- Sits between two ball bearings 6001 on a 12 mm belt spindle, and sets the distance between their inner rings.
- The bearings are 8 mm wide. Their outer faces are flush with the two ends of a housing 30 mm long, whose bore between them is 24 mm.
- Inner rings: 12 mm bore, 17.1 mm outside.
- An M5 screw in the spindle's end clamps both inner rings and this part, with up to about 6 kN.
- Order of assembly: first bearing, this part, second bearing; only then is the spindle pushed through. It has a 1 mm chamfer and nobody can reach in to line things up.
- Turns with the spindle at up to 940 rpm; the housing stands still.
- Needed: 3,000 a year.

The length follows from the housing: 30 less two bearings of 8 leaves 14 mm.

The sleeve is 16 mm outside, so it presses on the inner rings, which end at 17.1, and touches nothing that stands still. With a bore of 12.2 mm its section is 84 mm², and 6 kN gives 71 MPa, which is light for steel.

A plain sleeve would drop 4 mm in the housing's 24 mm bore before the spindle is in, and block it. So a collar of 23.2 mm, 4 mm wide, runs round its middle. It lets the sleeve sink by only 0.4 mm, which the spindle's chamfer picks up. The spindle then lifts it to within 0.1 mm of the axis, which is the play in its bore, so once the screw is tight the turning collar stays at least 0.3 mm off the housing.

It is turned from free-cutting steel 11SMnPb30 bar.

The part in FreeCAD (millimetres):

```python
"""Bearing spacer."""

import FreeCAD as App
import Part
from FreeCAD import Vector

BEARING_6001 = (12, 28, 8, 17.1)
HOUSING_H = 30
HOUSING_BORE = 24
SPACER_D, SPACER_BORE, SPACER_L = 16, 12.2, HOUSING_H - 2 * BEARING_6001[2]
SPACER_COLLAR_D, SPACER_COLLAR_L = HOUSING_BORE - 0.8, 4  # keeps it on the axis until the spindle is in


def cylinder(d, z0, z1):
    return Part.makeCylinder(d / 2, z1 - z0, Vector(0, 0, z0))


spacer = cylinder(SPACER_D, 0, SPACER_L)
spacer = spacer.fuse(cylinder(SPACER_COLLAR_D, (SPACER_L - SPACER_COLLAR_L) / 2, (SPACER_L + SPACER_COLLAR_L) / 2))
spacer = spacer.cut(cylinder(SPACER_BORE, 0, SPACER_L)).removeSplitter()

result = spacer
Part.show(result)
```
